- This piece joins a small motor, its tubular cover and the neck that carries both above a bioreactor. Heights are from the neck's top rim.
- Neck: 25 mm outside, 20 mm bore, with an M2.5 set screw pointing inward 4 mm below the rim. The motor's angle on the neck must be free to choose.
- Motor: 225 g, 36 mm across, face at +10 mm. It has a 16 x 2 mm pilot and three M3 holes, 7 mm deep, on a 30 mm circle.
- A coupling 15 mm across turns on the motor's shaft and reaches up to +1 mm.
- Cover: 42 mm outside, with an internal M39 x 1 thread. It stands at +4 mm.
- Peak torque is 0.2 N m, and the motor sheds heat through its face.
- Yearly need: 300. It never sees steam, only splashes.

Four neighbours share one axis here, so the flange is turned from bar, with its faces and fits as plain diameters. Aluminium 6061-T6 leads the motor's heat on into the cover and is ample for 0.2 N m.

One 16 mm bore runs right through. It centres the motor's pilot and leaves the 15 mm coupling 0.5 mm all round. A 19.95 mm spigot, 8 mm long, centres the flange in the neck.

The set screw bears in a groove 19 mm across. As the groove runs all round, the motor can be locked at any angle, and burrs from the screw stay below the fit. Peak torque asks 0.2 / 0.0095 = 21 N of friction there. The wall under the groove is still 1.5 mm.

The motor's screws are countersunk because the neck's rim reaches 12.5 mm from the axis, while their heads begin at 11.6 mm. Proud heads would hold the flange off the neck. M3 x 16 screws leave 6 mm of thread in the motor.

A relief below the M39 thread lets the cover seat fully on its 42 mm rim.

CAD program (FreeCAD, mm):

```python
"""Motor flange."""

from math import cos, radians, sin
import FreeCAD as App
import Part
from FreeCAD import Vector

NECK_BORE_D = 20
NECK_SCREW_Z = -4
COVER_D = 42
COVER_THREAD = (39, 1, 0, 7)
MOUNT_T = 4
MOTOR_Z = 10
MOTOR_PILOT = 16
MOTOR_PCD = 30

NECK_R = (NECK_BORE_D - 0.05) / 2
COVER_R = COVER_D / 2
THREAD_R = COVER_THREAD[0] / 2

# Half the section of the turned piece: (radius, z) corners in the XZ plane.
MOUNT = [
    (NECK_R - 0.4, -8),
    (NECK_R, -8 + 0.4),
    # set screw's seat
    (NECK_R, NECK_SCREW_Z - 1.6),
    (19 / 2, NECK_SCREW_Z - 1.6),
    (19 / 2, NECK_SCREW_Z + 1.6),
    (NECK_R, NECK_SCREW_Z + 1.6),
    (NECK_R, 0),
    (COVER_R - 0.6, 0),
    (COVER_R, 0.6),
    (COVER_R, MOUNT_T),
    # thread relief
    (37.5 / 2, MOUNT_T),
    (37.5 / 2, MOUNT_T + 2),
    (THREAD_R, MOUNT_T + 2),
    (THREAD_R, MOTOR_Z - 0.6),
    (THREAD_R - 0.6, MOTOR_Z),
]
MOUNT_BORE = [(MOTOR_PILOT / 2, MOTOR_Z), (MOTOR_PILOT / 2, -8)]


def polar(r, angle):
    return r * cos(radians(angle)), r * sin(radians(angle))


MOTOR_SCREWS = [polar(MOTOR_PCD / 2, a) for a in (30, 150, 270)]

points = [Vector(r, 0, z) for r, z in MOUNT + MOUNT_BORE]
half = Part.Face(Part.makePolygon(points + points[:1]))
flange = half.revolve(Vector(0, 0, 0), Vector(0, 0, 1), 360)

for x, y in MOTOR_SCREWS:
    hole = Part.makeCylinder(3.4 / 2, MOTOR_Z + 2, Vector(x, y, -1))
    countersink = Part.makeCone(6.8 / 2, 0, 6.8 / 2, Vector(x, y, 0))
    flange = flange.cut(hole).cut(countersink)

result = flange
Part.show(result)
```
